When the wearer of our lifting suit squats, two elastic cords stretch over his kneecap. If they part, they slip off to either side and the knee loses its help. Each knee needs two ties that hold its cords together, one above the kneecap and one below. The cords run in tunnels on a knee wrap that is open at the kneecap. When he stands, each tie lies on the wrap at the opening's rim, against the tunnels' mouths.

The cords are 5 mm thick. From centre to centre they are about 46 mm apart at the upper tie and 43 mm at the lower one; one size should do for both. Each cord pulls up to 60 N along itself, and the tie feels only their push outward. It travels with the cords over the kneecap as they stretch, so it must not press or scratch there. Cords are replaced from time to time, and are then drawn through the ties. 80 a year.

The cords only try to part, so the tie is a strip in tension, and polyester tape 10 mm wide and 0.5 mm thick is plenty. It is cut off the roll, about 100 mm long.

The tape runs across next to the knee, underneath both cords. At each side it turns round the cord, comes back over its outside, and dips again to lie on the inner run, where about 9 mm are stitched. So each cord has its own closed eye, which a new cord can be drawn through.

Both laps and their cut ends face outward, because the tape can't be kept off the kneecap. When the cords push apart, they draw it down toward the line between their centres. These lie 3 mm above a knee of 60 mm radius and 23 mm to each side, so that the line passes 60 - √(63² - 23²) = 1.3 mm below the kneecap's crown. The tape then bears on the kneecap, and laps on its inside would press and scratch there with their cut ends.

Smooth tape and the flat underside of its stitches still rest on the kneecap, as any soft strip in tension does there, but no lap or cut end does. The thread's ends are left on the outer face too.

When he stands, the wrap's crown rises 0.8 mm above the line between the upper cords' centres. A run drawn straight underneath the cords would cut 3.8 mm into the wrap, so I draw it bent over the wrap in three flats. The soft tape lies that way by itself.

I size it for the wider spacing of 46 mm. At the lower place it is then some 3 mm loose, which does no harm.

The part in CadQuery (millimetres):

```python
"""Cord tie. Stitched tight round both knee cords at the rim of the kneecap's opening. As they stretch, it rides out on the knee with them, so that they can't part and slip off"""

import math
import cadquery as cq

KNEE = 490
UPPER_WRAP = [(KNEE, 60), (645, 70)]         # height, radius
TAPE = 0.5
LAMINATE = 1.5
TIE_W = 10
GRIP = 0.3                                   # belt, wraps and cuffs press this far into the body
UPPER_PATCH = 533
TIE_Z = UPPER_PATCH - TIE_W / 2              # standing, the cords' ties lie against the tunnels' mouths
CORD_D = 5
CORD_BEARING = 20
CORD_UP = CORD_D / 2 + TAPE + 0.2            # a knee cord's centre above the wrap


def webbing(line, width, thickness, ease=4.0):
    """A straight length of webbing or tape, as worn."""
    spots = [complex(*p) for p in line]
    ways = [(b - a) / abs(b - a) for a, b in zip(spots, spots[1:])]
    folds = []
    for a, p, b, before, after in zip(spots, spots[1:], spots[2:], ways, ways[1:]):
        turn = after / before
        angle = math.atan2(turn.imag, turn.real)
        room = (min(abs(p - a), abs(b - p)) - 1.1 * thickness) / 2
        setback = min(room, ease)
        inward = math.copysign(setback / math.tan(abs(angle) / 2), angle)
        centre = p - before * setback + 1j * before * inward
        folds.append((centre, 1j * before, angle, inward))

    def xz(p):
        return (p.real, p.imag)

    def face(lift):
        """One face of the tape: its start, the points round each fold, its end."""
        bends = [
            [
                xz(centre - normal * complex(math.cos(f * angle), math.sin(f * angle)) * (inward - lift))
                for f in (0, 0.25, 0.5, 0.75, 1)
            ]
            for centre, normal, angle, inward in folds
        ]
        return xz(spots[0] + 1j * ways[0] * lift), bends, xz(spots[-1] + 1j * ways[-1] * lift)

    start, bends, end = face(thickness / 2)
    profile = cq.Workplane("XZ").moveTo(*start)
    for points in bends:
        profile = profile.lineTo(*points[0]).spline(points[1:], includeCurrent=True)
    profile = profile.lineTo(*end)

    start, bends, end = face(-thickness / 2)
    profile = profile.lineTo(*end)
    for points in bends[::-1]:
        points = points[::-1]
        profile = profile.lineTo(*points[0]).spline(points[1:], includeCurrent=True)
    return profile.lineTo(*start).close().extrude(width / 2, both=True)


r = CORD_D / 2 + TAPE / 2
# The run lies next to the knee, bent over the wrap in three flats; the laps lie on its outer face, so that no cut end touches the kneecap.
bend = math.radians(CORD_BEARING)            # from the middle flat to the one under a cord
(z0, r0), (z1, r1) = UPPER_WRAP
slope = math.atan2(r1 - r0, z1 - z0)
x = (r0 - GRIP + (TIE_Z - z0) * math.tan(slope) + (LAMINATE + CORD_UP) * math.cos(slope)) * math.sin(bend) - 0.1
run = r + 0.05                               # from a cord's centre in to the run, and to the lap on it
lap = run - TAPE - 0.1


def over_knee(depth):
    """The fold between the two flats."""
    return ((x / math.sin(bend) - depth) * math.tan(bend / 2), x * math.tan(bend / 2) - depth)


def under_cord(across, depth):
    return (across, ((x - across) * math.sin(bend) - depth) / math.cos(bend))


half = [
    (x - 15.5, over_knee(lap)[1]),
    over_knee(lap),
    under_cord(x - r - 4, lap),
    (x - r + 0.5, r),
    (x + r, r),
    under_cord(x + r, run),
    over_knee(run),
]
line = half + [(-across, h) for across, h in half[::-1]]

result = webbing(line, TIE_W, thickness=TAPE)
```
